Two identical plates, 48 mm apart, form a track frame between the wheel pairs. Coordinates are (rearward, up from ground), in mm.

- M10 through spacers: (-208,149), (26,141), (165,238).
- Fixed wheel hubs, 50 spigots: (-320,85), (80,290).
- Idler hub, 50 across its groove: starts at (-412,195), slides 36 back and up at 13 degrees, goes up to 12 forward on the same line to tension the track (4 with a new one, 8 more once it has stretched), and must draw out forwards. A 7.94 doubler is welded to this area.
- M8 ties: (-335,148), (-265,120). Tensioner block: (-321,236), (-312,199). Its M12 screw pushes the hub; the head, 7.5 high, stands 27 behind the block at the start and moves with the idler. The head and the M12 jam nut, behind the block, need a spanner.
- M8 standoffs: (157,182), (165,149). Damper pins, 8: (-62,235), (114,235).

The track wraps the idler and front wheel at radius 65, the upper roller at 50, and a sprocket at (398,110.5) at 90.5. Its lugs reach 15 inward. A kerb bends the front ramp in by 27, and hits the idler with 4.5 kN across its slide, shared by the pair. 120 a year.

All these interfaces lie in one plane, so a laser-cut plate does the job: 4.76 mm S235, painted. It welds to the doubler, and one cutting program serves all four positions on a robot.

The idler's seat is an open fork, 50.2 mm wide. Being open, it lets the hub draw out forwards, and no steel stands ahead of the idler when it is run back. The prongs end 20 mm ahead of the hub's starting centre, so they still reach 8 mm past it when a stretched track has let it 12 mm forward. Against the kerb's 4.5 kN I rely on the doubler, which brings the fork to 12.7 mm.

The outline stays inside the lugs' tips all round. Its front edge is drawn well back from the ramp, because that is where the kerb pushes the track inward.

Fixed hubs sit in 50.2 mm holes, so the plates locate them without screws of their own. Behind the tensioner block a window, 78 mm long, lets a spanner swing on the nut and on the screw's head, which reaches 70.5 mm behind the block when the idler is run back. Two larger windows between the studs take out weight.

CAD program (FreeCAD, mm):

```python
"""Frame plate."""

import math

import FreeCAD as App
import Part
from FreeCAD import Vector

FRAME_T = 4.76
CLEAR = {3: 3.4, 4: 4.5, 5: 5.5, 6: 6.6, 8: 9, 10: 11, 12: 13.5, 16: 18}
TRACK_BAND = 10
TREAD = 10
RUN_Z = TRACK_BAND + TREAD
WHEEL_D = 130
SMALL_D = 90
IDLER = (-412, 195)
FRONT_WHEEL = (-320, RUN_Z + WHEEL_D / 2)
ROLLER = (80, 290)
FRAME = [(-367, 138, 15), (-352, 46, 36), (-280, 46, 25), (-215, 118, 20), (190, 118, 15), (190, 266, 20), (83, 323.5, 31), (10, 301, 60), (-330, 254), (-423, 239, 22)]  # 4 or more inside the lugs' tips, and cut back 40 where a kerb bends the track in between idler and front wheel
FRAME_FORK = [(-20, 33, 3), (-20, -33, 3)]  # along the idler's slide and up from it
FRAME_WINDOWS = [[(-205, 190, 12), (-85, 145, 12), (-85, 264, 12), (-205, 246, 12)], [(-40, 170, 12), (95, 170, 12), (95, 215, 12), (-40, 270, 12)]]
SPANNER_WINDOW = [(0, 19, 4), (0, -55, 12), (78, -55, 12), (78, 12, 12)]  # from the back of the tension block
FRAME_TIES = [(-335, 148), (-265, 120)]
PIVOT = (26, 141)
STUDS = [(-208, 149), PIVOT, (165, 238)]
HUB_SPIGOT = 50
ARM_L = 140
ARM_LUG = (83, 18)
WHEEL_SINK = 0.5
ARM_SLOPE = math.degrees(math.asin((RUN_Z - WHEEL_SINK + SMALL_D / 2 - PIVOT[1]) / ARM_L))
ARM_EYE = tuple(App.Rotation(Vector(0, 0, 1), ARM_SLOPE).multVec(Vector(*ARM_LUG, 0)))[:2]
DAMPER_L = 125
DAMPER_LEAN = 4
SLIDE_ANGLE, SLIDE_RANGE = 13, (-4, 36)  # with a new track; the fork and the screw leave 8 more for one that has stretched
TENSION_AT = 88
TENSION_T = 20
TENSION_SCREWS = 38
STANDOFFS = [(157, 182), (165, 149)]


def polar(radius, angle, centre=(0, 0)):
    return centre[0] + radius * math.cos(math.radians(angle)), centre[1] + radius * math.sin(math.radians(angle))


def outline(*corners):
    """A face through corners (u, v), or (u, v, size) where the corner is rounded."""
    points = [Vector(c[0], c[1], 0) for c in corners]
    bends = []
    for i, corner in enumerate(corners):
        point = points[i]
        if len(corner) == 3:
            radius = corner[2]
            back = (points[i - 1] - point).normalize()
            ahead = (points[(i + 1) % len(points)] - point).normalize()
            half = back.getAngle(ahead) / 2
            reach = radius / math.tan(half)
            middle = point + (back + ahead).normalize() * (radius / math.sin(half) - radius)
            bends.append([point + back * reach, middle, point + ahead * reach])
        else:
            bends.append([point])
    edges = []
    for i, bend in enumerate(bends):
        edges.append(Part.LineSegment(bends[i - 1][-1], bend[0]).toShape())
        if len(bend) == 3:
            edges.append(Part.Arc(*bend).toShape())
    return Part.Face(Part.Wire(edges))


def pierce(plate, points, d, t):
    return plate.cut([Part.makeCylinder(d / 2, t, Vector(*p, 0)) for p in points])


DAMPER_TOP = polar(DAMPER_L, 90 - DAMPER_LEAN, ARM_EYE)


def slide_place(along=0):
    return App.Placement(Vector(*polar(along, SLIDE_ANGLE, IDLER), 0), App.Rotation(Vector(0, 0, 1), SLIDE_ANGLE))


def on_slide(corners, along=0):
    return [(*tuple(slide_place(along).multVec(Vector(u, v, 0)))[:2], *size) for u, v, *size in corners]


TENSION_HOLES = on_slide([(TENSION_T / 2, s * TENSION_SCREWS / 2) for s in (-1, 1)], TENSION_AT)


def idler_slot():
    a = SLIDE_RANGE[1] - 0.1
    r = (HUB_SPIGOT + 0.2) / 2
    slot = Part.Face(Part.Wire([
        Part.LineSegment(Vector(-a, -r, 0), Vector(a, -r, 0)).toShape(),
        Part.Arc(Vector(a, -r, 0), Vector(a + r, 0, 0), Vector(a, r, 0)).toShape(),
        Part.LineSegment(Vector(a, r, 0), Vector(-a, r, 0)).toShape(),
        Part.Arc(Vector(-a, r, 0), Vector(-a - r, 0, 0), Vector(-a, -r, 0)).toShape(),
    ]))
    slot.Placement = slide_place()
    return slot


def make_frame_plate():
    up = Vector(0, 0, FRAME_T)
    plate = outline(*on_slide(FRAME_FORK), *FRAME).extrude(up)
    plate = plate.cut(idler_slot().extrude(up))  # open to the front, so that no steel stands before the idler when it is run back
    for window in (*FRAME_WINDOWS, on_slide(SPANNER_WINDOW, TENSION_AT + TENSION_T)):
        plate = plate.cut(outline(*window).extrude(up))
    plate = pierce(plate, [FRONT_WHEEL, ROLLER], HUB_SPIGOT + 0.2, FRAME_T)
    plate = pierce(plate, STUDS, CLEAR[10], FRAME_T)
    plate = pierce(plate, STANDOFFS + FRAME_TIES + TENSION_HOLES, CLEAR[8], FRAME_T)
    plate = pierce(plate, [(PIVOT[0] + s * DAMPER_TOP[0], PIVOT[1] + DAMPER_TOP[1]) for s in (-1, 1)], 8.3, FRAME_T)
    return plate


result = make_frame_plate()
Part.show(result)
```
